This piece carries the left end of a toy hand's cross grip and slides along the palm frame to suit the wearer. From the frame's floor and centreline: the rail is 3 mm thick, from 8 to 11 mm up, with its face 52.3 mm out and 1 mm teeth on it. Two stops under the rail end the slide; the rear one reaches 50.4 mm out and enters the lower jaw by 6 mm at the rearmost setting. The grip's axis is 47 mm up, and its shells end 56.2 mm out, leaving a gap 4.1 mm high and 13.8 mm long for whatever holds them. A screw boss of the grip, 4.5 mm across, crosses this gap 43.3 mm out. A toothed catch pivots here, 58.2 mm out, under a cap that closes the outer side. At the forward settings a finger ring passes inside, reaching 51.2 mm out at 25 to 30 mm up. Half of a 150 N squeeze pushes the grip forward. The yearly number is 50,000.

The grip stands 37.5 mm above the rail, so 75 N tips the bracket with 2.8 N m. Two jaws 38 mm long clasp the rail with 0.15 mm of play above and below; over that length the tipping makes about 74 N at each end.

The body is an ABS injection moulding, open toward the cap at 58.2 mm, with 1.5 mm walls round a hollow post. Two ribs carry the load from the grip down into the post. Above 23.6 mm the post's inner face steps back to 53 mm, which lets the ring pass with 1.8 mm to spare.

A tongue 4 mm thick and 17 mm long enters the grip; a side core forms its screw hole. The catch has a seat for its pivot and a window for its teeth. The weak spot is a corner behind the jaws: I estimate about 44 MPa there at full squeeze, near the yield of ABS, so it must be tested.

The part in build123d (millimetres):

```python
"""Bracket left."""

import math
from build123d import *

DRAFT = 0.6
WALL = 1.5  # digits, brackets and grip
PLAY, SNUG = 0.2, 0.05  # clearances of what runs, and of what is only trapped
PEG = 2.5
PEG_GRIP = 3
SOCKET_BOSS = 4.65
CRUSH_RIBS, CRUSH, CRUSH_ANGLE = 4, 0.2, 9  # ribs in a socket: how many, their interference across the peg, half the angle of a rib's foot
SCREW_LENGTH = 9.5
PILOT = 1.7
SCREW_BOSS = 4.4
RIM_Z = 11
GRIP_Y, GRIP_Z, GRIP_END = 44.5, 47, 56.2  # 34.6 is clear for the wearer's hand
GRIP_SCREWS = [(-43.3, 43), (43.3, 43), (0, 45.3), (0, 7.3)]
TONGUE_T, TONGUE_Y, TONGUE_END = 4, (36.4, 50), 39
RAIL_Z = 8
RAIL_OUT = 52.3
TOOTH_HIGH = 1
JAW_PLAY = 0.15
STOP_NOTCH = (6, 50.6)
BRACKET_Y, BRACKET_Z, BRACKET_SPLIT, BRACKET_INNER = (33.3, 71.4), (4.5, 15), 58.2, 49
BRACKET_POST = [(BRACKET_Y[0], BRACKET_Z[0]), (62, BRACKET_Z[0]), (62, GRIP_Z - 17), (55.4, GRIP_Z - 2), (BRACKET_Y[0] + 0.2, GRIP_Z - 2)]
BRACKET_POST_INNER = [(34.6, 14), (62, 14), (62, GRIP_Z - 21), (59.4, GRIP_Z - 15.7), (34.6, GRIP_Z - 15.7)]
RING_RELIEF = [(48, 18.6), (53, 23.6), (53, 34), (48, 34)]  # x, z: the post steps back where the outer rings pass it with the grip set forward
COLLAR_D = 22.4
POST_LEDGE = (61, 63.2, 17, 18.6)
POST_LEDGE_X = (50.5, 62.6)
BRACKET_PEGS, BRACKET_SCREW, BRACKET_SCREW_SEAT = [(40, 19), (GRIP_Y, GRIP_Z + 5.4)], (53.5, 19), 61.2
BRACKET_RIBS, BRACKET_RIB_Z, BRACKET_RIB_HIGH, BRACKET_RIB_T = (38, 49), (23.5, GRIP_Z + 3.5), 4.4, 2.2  # they carry the grip down into the hollow of the post
GUARD = (42, (50, 68.5))  # inner x, and y, of the bar on the thumb side
CATCH_Y = 46
CATCH_Z = 9.5
CATCH_T = 3.8
CATCH_STUB = 3
CATCH_SHOULDER = 60.8
STUB_LENGTH = 1.7
SIDE, PLAN, END = Plane.YZ, Plane.XY, Plane.XZ  # for outlines in (y, z), (x, y) and (x, z); END's normal is -y
FAR = 30  # past the outside of any digit


def slope(angle):
    return math.tan(math.radians(angle))


def box(u0, u1, v0, v1):
    return [(u0, v0), (u1, v0), (u1, v1), (u0, v1)]


def grown(points, by):
    """The outline with every side moved outward. A third number on a corner is its radius."""
    corners = [Vector(*p[:2]) for p in points]
    turn = math.copysign(1, sum(a.cross(b).Z for a, b in zip(corners, corners[1:] + corners[:1])))
    out = []
    for k, corner in enumerate(corners):
        into, onward = (corner - corners[k - 1]).normalized(), (corners[(k + 1) % len(corners)] - corner).normalized()
        new = corner + Vector(into.Y + onward.Y, -into.X - onward.X) * (turn * by / (1 + into.dot(onward)))
        radius = [max(r + by * turn * math.copysign(1, into.cross(onward).Z), 0.2) for r in points[k][2:]]
        out.append((new.X, new.Y, *radius))
    return out


def outline(plane, points):
    with BuildSketch(plane) as sketch:
        Polygon(*[p[:2] for p in points], align=None)
        for u, v, radius in (p for p in points if len(p) > 2):
            fillet(sketch.vertices().sort_by_distance((u, v, 0))[0], radius)
    return sketch.sketch.face()


def disc(plane, at, d):
    with BuildSketch(plane) as sketch:
        with Locations(at):
            Circle(d / 2)
    return sketch.sketch.face()


def pad(plane, points, start, end, draft=DRAFT, mode=Mode.ADD):
    """An outline drawn out along the plane's normal. It narrows from start to end, or widens with a negative draft."""
    return loft([outline(plane.offset(start), points), outline(plane.offset(end), grown(points, -abs(end - start) * slope(draft)))], ruled=True, mode=mode)


def post(plane, at, d, start, end, draft=DRAFT, mode=Mode.ADD):
    """A round boss, peg or hole, drafted like a pad."""
    return loft([disc(plane.offset(start), at, d), disc(plane.offset(end), at, d - 2 * abs(end - start) * slope(draft))], ruled=True, mode=mode)


def bore(plane, at, d, start, end, draft=0.5):
    """A cored hole, d across at start and widening toward end."""
    post(plane, at, d, start, end, -draft, Mode.SUBTRACT)


def rib(plane, a, b, thickness, start, end, mode=Mode.ADD):
    """A drafted wall from a to b."""
    a, b = Vector(a), Vector(b)
    aside = (b - a).normalized().cross(Vector(0, 0, thickness / 2))
    return pad(plane, [(p.X, p.Y) for p in (a - aside, b - aside, b + aside, a + aside)], start, end, 0.5, mode)


def cut_out(openings):
    add(openings, mode=Mode.SUBTRACT)


def socket(plane, at, mouth, floor):
    """A clear hole with thin ribs, which the peg crushes."""
    pitch, clear = 360 / CRUSH_RIBS, (PEG + PLAY) / 2
    steps = ((-CRUSH_ANGLE, clear), (0, (PEG - CRUSH) / 2), (CRUSH_ANGLE, clear), (pitch / 2, clear + SNUG))
    corners = [Vector(at) + Vector(r, 0).rotate(Axis.Z, k * pitch + angle) for k in range(CRUSH_RIBS) for angle, r in steps]
    extrude(outline(plane.offset(mouth), [(p.X, p.Y) for p in corners]), floor - mouth, dir=plane.z_dir, mode=Mode.SUBTRACT)


def handed(part, right):
    return part if right else mirror(part, Plane.YZ, mode=Mode.PRIVATE)


BRACKET_BLOCK = [(BRACKET_Y[0], BRACKET_Z[0]), (BRACKET_Y[1], BRACKET_Z[0]), (BRACKET_Y[1], BRACKET_Z[1] - 1.4), (BRACKET_Y[1] - 1.4, BRACKET_Z[1]), (BRACKET_Y[0], BRACKET_Z[1])]
JAW_BACK = RAIL_OUT + TOOTH_HIGH + PLAY
CATCH_ROOM = (CATCH_Z - CATCH_T / 2 - PLAY, CATCH_Z + CATCH_T / 2 + PLAY)


def stub_seat():
    return post(PLAN, (BRACKET_SPLIT, CATCH_Y), CATCH_STUB + 2 * PLAY, CATCH_ROOM[0] - STUB_LENGTH, CATCH_ROOM[1] + STUB_LENGTH, 0, Mode.PRIVATE)


def tongue_hole():
    return post(PLAN, GRIP_SCREWS[1], SCREW_BOSS + 0.2, GRIP_Z + TONGUE_T / 2 + 0.5, -FAR, -0.5, Mode.PRIVATE)


def ring_relief(inset):
    return pad(END, grown(RING_RELIEF, inset), 0, -3 * FAR, 0, Mode.PRIVATE)


def bracket_hollow(inset):
    points = grown([(y, max(z, BRACKET_Z[1] - WALL)) for y, z in BRACKET_POST_INNER], -inset)
    return pad(SIDE, points, BRACKET_SPLIT + 1, BRACKET_INNER + 0.6 + inset, mode=Mode.PRIVATE).cut(ring_relief(inset))


def bracket_openings():
    """Room for the catch, the seat of its stubs, and the window for its teeth"""
    return [pad(SIDE, box(y, BRACKET_Y[1] - 2.6, *CATCH_ROOM), x, BRACKET_SPLIT + 1, -DRAFT, Mode.PRIVATE)
            for y, x in ((BRACKET_Y[0] - 2, JAW_BACK + 1.5), (CATCH_SHOULDER - 2 * PLAY, JAW_BACK - PLAY))] + [stub_seat()]


right = False

split = BRACKET_SPLIT
with BuildPart() as bracket:
    pad(SIDE, BRACKET_BLOCK, split, BRACKET_INNER)
    pad(SIDE, BRACKET_POST_INNER, split, BRACKET_INNER + 0.6)
    cut_out(ring_relief(0))
    pad(SIDE, BRACKET_POST, split, GRIP_END + 0.1)
    pad(SIDE, box(*POST_LEDGE), split, POST_LEDGE_X[0])
    post(SIDE, (GRIP_Y, GRIP_Z), COLLAR_D, split, GRIP_END + 0.1)
    pad(SIDE, box(*TONGUE_Y, GRIP_Z - TONGUE_T / 2, GRIP_Z + TONGUE_T / 2), GRIP_END + 0.2, TONGUE_END, 0.5)
    post(SIDE, BRACKET_PEGS[1], SOCKET_BOSS, GRIP_END + 0.2, split - PEG_GRIP - 1.2)
    add(tongue_hole(), mode=Mode.SUBTRACT)
    if right:
        pad(SIDE, [(GUARD[1][0], RIM_Z + 0.3), (GUARD[1][1], RIM_Z + 0.3), (GUARD[1][1] - 1, BRACKET_Z[1] - 0.2), (GUARD[1][0], BRACKET_Z[1] - 0.2)], BRACKET_INNER + 1, GUARD[0])
    add(bracket_hollow(WALL).cut(*[post(SIDE, at, SOCKET_BOSS, split, BRACKET_INNER, -DRAFT, Mode.PRIVATE) for at in (BRACKET_PEGS[0], BRACKET_SCREW)]), mode=Mode.SUBTRACT)
    bore(SIDE, BRACKET_SCREW, PILOT - SNUG, BRACKET_SCREW_SEAT - SCREW_LENGTH - 0.8, split)
    pad(SIDE, box(0, BRACKET_Y[0] + STOP_NOTCH[0], 0, RAIL_Z), STOP_NOTCH[1], BRACKET_INNER - 1, -DRAFT, Mode.SUBTRACT)
    pad(SIDE, box(0, 3 * FAR, RAIL_Z - JAW_PLAY, RIM_Z + JAW_PLAY), JAW_BACK, BRACKET_INNER - 1, -DRAFT, Mode.SUBTRACT)
    cut_out(bracket_openings())
    for y in BRACKET_RIBS:
        rib(SIDE, (y, BRACKET_RIB_Z[0] - 0.1), (y, BRACKET_POST_INNER[-1][1] - 0.5), BRACKET_RIB_T + 0.2, RING_RELIEF[1][0] + 0.4, split)
        rib(SIDE, (y, BRACKET_RIB_Z[0]), (y, BRACKET_RIB_Z[1]), BRACKET_RIB_T, split, split + BRACKET_RIB_HIGH)
    for at in BRACKET_PEGS:
        socket(SIDE, at, split, split - PEG_GRIP)

result = handed(bracket.part, right)
```
